- Damps a model buggy's shock absorber by making oil pass from one side to the other.
- Cylinder: 12 mm reamed aluminium bore, which must not be scored.
- Shaft: an M3 thread stands 7 mm above a steel washer 7 mm across. The piston sits on that washer, and a lock nut 5.5 mm across flats and 4 mm high holds it down.
- Motion: 22 mm of stroke, at up to about 2 m/s after a jump.
- Drivers tune the damping with thicker or thinner silicone oil.
- The washer takes the blow at full extension.
- Yearly need: 12,000, four to a car.

Acetal slides on aluminium without scoring it and doesn't swell in silicone oil. The disc is injection moulded. Its holes run parallel to the axis, so the mould needs no side cores.

It is 11.8 mm across, 0.1 mm clear of the bore all round. It is 2.5 mm thick: with the 4 mm nut that uses 6.5 of the 7 mm of thread, so the nut grips over its full height. The middle hole is 3.1 mm.

Oil passes through two 1.3 mm holes, 4.2 mm from the axis. Their inner edges lie 3.55 mm out, just beyond the 3.5 mm radius of the washer, which would otherwise cover part of them. Outside them 1 mm of wall remains. The damping itself is to be tested with several oils.

The part in OpenSCAD (millimetres):

```openscad
// Piston. The face that sits on the washer is at z = -52, and the nut's side is up.

$fn = 96;

SHOCK_BORE = 12;
PISTON_Z = -52;
PISTON_H = 2.5;
eps = 0.01;

translate([0, 0, PISTON_Z])
    difference() {
        cylinder(d = SHOCK_BORE - 0.2, h = PISTON_H);
        translate([0, 0, -eps])
            cylinder(d = 3.1, h = PISTON_H + 2 * eps);
        // the oil passes here
        for (x = [4.2, -4.2])
            translate([x, 0, -eps])
                cylinder(r = 0.65, h = PISTON_H + 2 * eps);
    }
```
